- Four of these hang a parcel housing of thin ABS plastic under a drone's hub.
- Datum: the underside of the hub's lower plate. The plate is 2.5 mm thick and has a 4.5 mm hole; an M4 × 8 screw comes down through it.
- The housing's roof must lie 13.5 mm below the datum. An M4 × 10 screw comes up through a 0.8 mm washer, a 1.5 mm frame and the 1.6 mm roof.
- Load: a jammed parcel can push the housing up with 60 N, most of it on two posts.
- The housing comes off for service, while the posts should stay on the hub.
- Dry outdoor air; 160 a year.

With a screw from each end, the post is a threaded spacer. I turn it from 9.525 mm bar in 6061-T6 and face it to 13.5 mm, which sets the housing's height.

One M4 thread runs right through. The upper screw enters by 8 − 2.5 = 5.5 mm and the lower one by 10 − 3.9 = 6.1 mm. That leaves 1.9 mm between their tips, so both heads seat before the tips can meet. A through thread is also quicker to cut here than two blind ones, which wouldn't fit end to end.

The diameter is chosen for the thin roof. Outside the 4.5 mm hole and inside the 0.3 mm chamfer, each end bears on 47 mm². A jam's thirty newtons on that is only 0.6 MPa; the lower screw's own pull is far greater. At 2 N m, usual for an M4, it is about 2500 N, or 53 MPa, and the post would sink into the ABS, which yields near 40 MPa. So the lower screw gets only 0.3 N m: about 375 N, or 8 MPa. A 6 mm post would have only a narrow ring left round the hole.

The post is round, so undoing the lower screw could turn it off the upper one. The upper screw therefore goes in first, at 1.2 N m with the post held in soft jaws. Both screws get removable thread lock, of a cyanoacrylate kind that doesn't craze ABS.

CAD program (CadQuery, mm):

```python
"""Bay post. z = 0 is its lower end, on the housing's roof; the datum is its upper end, z = 13.5.
The heights among the constants count from the hub's middle plane."""

import cadquery as cq

hub_gap = 32
plate_t = 2.5
floor_z = -hub_gap / 2
under_z = floor_z - plate_t
bay_rows = ((-32, 202, 244, 9), (-181, 216, 260, 6), (-190, 257, 304, 9))
bay_post_d = 9.525
bay_post_l = under_z - bay_rows[0][0]
d = bay_post_d
bore = 4
length = bay_post_l

result = (
    cq.Workplane("XY")
    .circle(d / 2)
    .extrude(length)
    .edges("%CIRCLE")
    .chamfer(0.3)
    .faces(">Z")
    .workplane(origin=(0, 0, length))
    .hole(bore)
)
```
